The floppy left ear of a toy dog is a hollow ABS shell, open towards the head. We need the piece that closes it and carries it on the head, so that a child can turn the ear and it stays where it is put.

Datum: the turning axis, and the seat on the head's outside.
- Head: a 13.4 mm recess round the seat; a hole 9.2 across, narrowing to 9.0, through 4.7 mm of wall. The inside is reachable during assembly.
- Ear shell: its rim plane lies 3.7 outside the seat at the axis and leans outward 0.14 per mm downward. It is 30 wide and runs from 6.8 above the axis to 41.4 below.
- Its hollow is 2.6 deep at the axis, 5.7 at 15 below and 5.3 at 32 below.
- Two 2 mm pins in it, 13 and 32 below, end 1 mm outside the rim plane.
- Load: 90 N outward, 30 below the axis, for ten seconds.
- Yearly need: 200,000.

The pull decides the peg: 90 N x 30 mm = 2,700 N·mm. A 9 mm peg with a 2.8 mm screw hole has a section modulus of 71 mm³, so it sees 38 MPa. ABS just bears that for a short time, and it needs a test. I stay with ABS because it bonds to the shell.

The peg is 5.5 mm long and ends 0.8 beyond the head's wall. A 3.5 x 9.5 screw pulls a washer onto its end, and an O-ring of 1 mm cord is squeezed to 0.8 in that gap. This gives steady friction however hard the screw is driven. The pilot hole is 9.5 deep and ends 0.8 past the screw's tip, so the washer always seats.

A 1.7 mm plate closes the shell, and a 12.4 mm collar meets the seat. Two keels, 36 long, 1.6 thick at the peg and 1.4 at their lower outer edge, run from the peg down into the hollow, where glue ties them to the shell. Two sockets of 2.1 mm take its pins.

The model, in CadQuery:

```python
"""Left ear back. The origin lies on the turning axis, 3.7 outside the seat; -y points outward, and z up.
EAR_Y, EAR_SEAT_Y and EAR_BOSS_Y count outward from the toy's middle."""

import math
import cadquery as cq

WALL = 1.5
DRAFT, FIT_DRAFT = 0.75, 0.6  # on keels and posts; on the peg and its screw hole
SEAM = 0.1  # glue gap at the keels; the pins' play in their sockets
PLAY = 0.2  # running fits, on the diameter
LEAD = 0.3  # the chamfer on bores, pegs and tabs
FAR = 80  # how far a cutting sketch reaches past the work
WASHER_T = 0.8
POST_D = 4.4
EAR_SIDE = ((0, 6.8), (4.5, 4.4), (8.8, -2.8), (13, -13), (14.3, -23.5), (13.2, -30.5), (9.6, -36.2), (3, -40.2), (-4, -41.4), (-9.5, -40.4), (-13.8, -37), (-15.6, -30.5), (-15.2, -23.5), (-13.1, -13), (-9.1, -2.8), (-4.6, 4.5))
EAR_FLARE = 0.14
EAR = ((-32, 6.8), (-15, 7.2), (0, 5.2)), (2.1, 2.1)  # half widths by height, and fullness
EAR_INSIDE = ((-17, 4),), (2.5, 2.5)
EAR_Y = 29.9
EAR_WALL, EAR_BACK = 1.5, 1.7
EAR_FACET_Y, EAR_FACET_TILT = -4.55, 20  # the flat at its top
THUMB_DEPTH = 0.6
EAR_COLLAR_D, EAR_PEG_D, EAR_SEAT_Y, EAR_BOSS_Y = 12.4, 9, 26.2, 21.5  # the peg bears 90 N on the flap, 30 below it, at 38 MPa
EAR_SCREW_L = 9.5
EAR_PILOT_D = 2.8
EAR_TIP_GAP = 0.8  # between that screw's tip and the floor of its pilot hole
EAR_PINS, EAR_PIN_D = ((0, -13), (0, -32)), 2
EAR_KEEL_X, EAR_KEEL_Z, EAR_KEEL_L = 2.6, -15, 36  # two keels on the back are bonded into the shell, from the peg down
ORING_SQUEEZED = 0.8
SLOPE, FIT_SLOPE = (math.tan(math.radians(angle)) for angle in (DRAFT, FIT_DRAFT))

EAR_PLANE = cq.Plane(origin=(0, 0, 0), xDir=(1, 0, 0), normal=(0, -1, EAR_FLARE))


def guide(points):
    """A closed spline through the points, as a fine polygon."""
    points = [cq.Vector(*p) for p in points]
    ahead, behind = points[1] - points[0], points[0] - points[-1]
    way = (ahead * (1 / ahead.Length**2) + behind * (1 / behind.Length**2)).normalized()
    curve = cq.Edge.makeSpline([*points, points[0]], tangents=[way, way], scale=False)
    return [(p.x, p.y) for p in curve.positions([k / 900 for k in range(900)])]


def plan(widths, first, last):
    """The outline across a body: an ellipse from first to last, swollen to pass through the half widths."""
    middle, reach = (first + last) / 2, (last - first) / 2

    def swell(u):
        return sum(w / math.sqrt(1 - ((a - middle) / reach) ** 2) * math.prod((u - b) / (a - b) for b, _ in widths if b != a) for a, w in widths)

    return [(u := middle + reach * math.cos(t), swell(u) * math.sin(t)) for t in (k * math.pi / 450 for k in range(900))]


def inset(line, depth):
    """A closed polygon, moved inward."""
    ring = list(zip(line[-1:] + line, line, line[1:] + line[:1]))
    depth *= math.copysign(1, sum(p[0] * q[1] - q[0] * p[1] for _, p, q in ring))
    return [(p[0] - depth * (q[1] - o[1]) / math.dist(o, q), p[1] + depth * (q[0] - o[0]) / math.dist(o, q)) for o, p, q in ring]


def span(line, share):
    """The station at that share of a closed polygon's length, and its two sides there."""
    u = min(line)[0] + share * (max(line)[0] - min(line)[0])
    hits = [p[1] + (q[1] - p[1]) * (u - p[0]) / (q[0] - p[0]) for p, q in zip(line, line[1:] + line[:1]) if (p[0] < u) != (q[0] < u)]
    return u, min(hits), max(hits)


def lofted(form, depth=0):
    """The solid of a form, that deep under its skin: 25 sections, hung on the side outline and the plan."""
    widths, fullness = form
    side = guide([(z, x) for x, z in EAR_SIDE])
    side, top = inset(side, depth), inset(plan(widths, min(side)[0], max(side)[0]), depth)
    sections = []
    for k in range(25):
        share = (1 - math.cos(math.radians(3 + 7.25 * k))) / 2
        (u, low, high), half, points = span(side, share), span(top, share)[2], []
        for j in range(24):
            s, c = math.sin(math.radians(15 * j)), math.cos(math.radians(15 * j))
            n = fullness[c > 0]
            r = (abs(c) ** n + abs(s) ** n) ** (-1 / n)
            points.append(cq.Vector((low + high) / 2 + (high - low) / 2 * r * c, half * r * s + EAR_FLARE * u, u))
        edge = cq.Edge.makeSpline(points, periodic=True, parameters=list(range(25)))
        sections.append(cq.Wire.assembleEdges([edge]))
    return cq.Workplane(obj=cq.Solid.makeLoft(sections))


def sideways(x, z, y=0):
    """A work plane that lies y outward of the origin, and looks outward."""
    return cq.Workplane("XZ", origin=(x, -y, z))


def wedge(plane, width, height, length):
    """A rib that narrows by its draft."""
    slim = 2 * SLOPE * length
    return plane.rect(width, height).workplane(offset=length).rect(width - slim, height - slim).loft(ruled=True)


def lead_in(d, mouth, way):
    """The chamfer at the mouth of a hole."""
    return cq.Solid.makeCone(d / 2 + LEAD, d / 2 - SEAM, LEAD + SEAM, cq.Vector(*mouth), cq.Vector(*way))


def ear_room(depth):
    """The hollow of a left ear, that deep under its skin, and 0.3 deeper under the flat at its top, which has a shallow thumb dish."""
    tilt = math.radians(EAR_FACET_TILT)
    facet = cq.Plane(origin=(0, EAR_FACET_Y, 0), xDir=(1, 0, 0), normal=(0, -math.cos(tilt), math.sin(tilt)))
    above = cq.Workplane(facet).workplane(offset=-depth - THUMB_DEPTH / 2).rect(FAR, FAR).extrude(10)
    return lofted(EAR, depth).cut(above)


def ear_keels():
    left, right = (wedge(sideways(side * EAR_KEEL_X, EAR_KEEL_Z, -3), WALL + PLAY, EAR_KEEL_L, 15) for side in (-1, 1))
    outside = cq.Workplane(EAR_PLANE).workplane(offset=-SEAM).rect(2 * FAR, 2 * FAR).extrude(FAR)
    return left.union(right).intersect(ear_room(EAR_WALL + SEAM)).intersect(outside)


def ear_back():
    seat, tip = EAR_Y - EAR_SEAT_Y, EAR_Y - EAR_BOSS_Y + ORING_SQUEEZED
    back = lofted(EAR_INSIDE).intersect(cq.Workplane(EAR_PLANE).rect(2 * FAR, 2 * FAR).extrude(-EAR_BACK))

    collar = sideways(0, 0, -EAR_BACK / 2).circle(EAR_COLLAR_D / 2).extrude(-(seat - EAR_BACK / 2))
    r = (EAR_PEG_D - SEAM / 2) / 2
    peg = (
        cq.Workplane("XY")
        .polyline([(0, seat), (r + FIT_SLOPE * (tip - LEAD - seat), seat), (r, tip - LEAD), (r - LEAD, tip), (0, tip)])
        .close()
        .revolve(360, (0, 0, 0), (0, 1, 0))
    )
    back = back.union(collar).union(peg)
    # the floor of the pilot hole, which ties the keels
    back = back.union(wedge(sideways(0, 0, -0.5), 2 * EAR_KEEL_X, POST_D + 1, 2))

    # the hole for a thread-forming screw
    pilot = sideways(0, 0, -tip).circle(EAR_PILOT_D / 2).extrude(EAR_SCREW_L - WASHER_T + EAR_TIP_GAP, taper=FIT_DRAFT)
    back = back.cut(pilot).cut(cq.Workplane(obj=lead_in(EAR_PILOT_D, (0, tip, 0), (0, -1, 0))))

    back = back.union(ear_keels())
    for x, z in EAR_PINS:
        back = back.union(sideways(x, z, -EAR_FLARE * z - 1).circle(POST_D / 2).extrude(4, taper=DRAFT))
    for x, z in EAR_PINS:
        end = -EAR_FLARE * z + 3
        back = back.cut(sideways(x, z, end).circle((EAR_PIN_D + SEAM) / 2).extrude(-2.5))
        back = back.cut(cq.Workplane(obj=lead_in(EAR_PIN_D + SEAM, (x, -end, z), (0, 1, 0))))
    return back


result = ear_back()
```
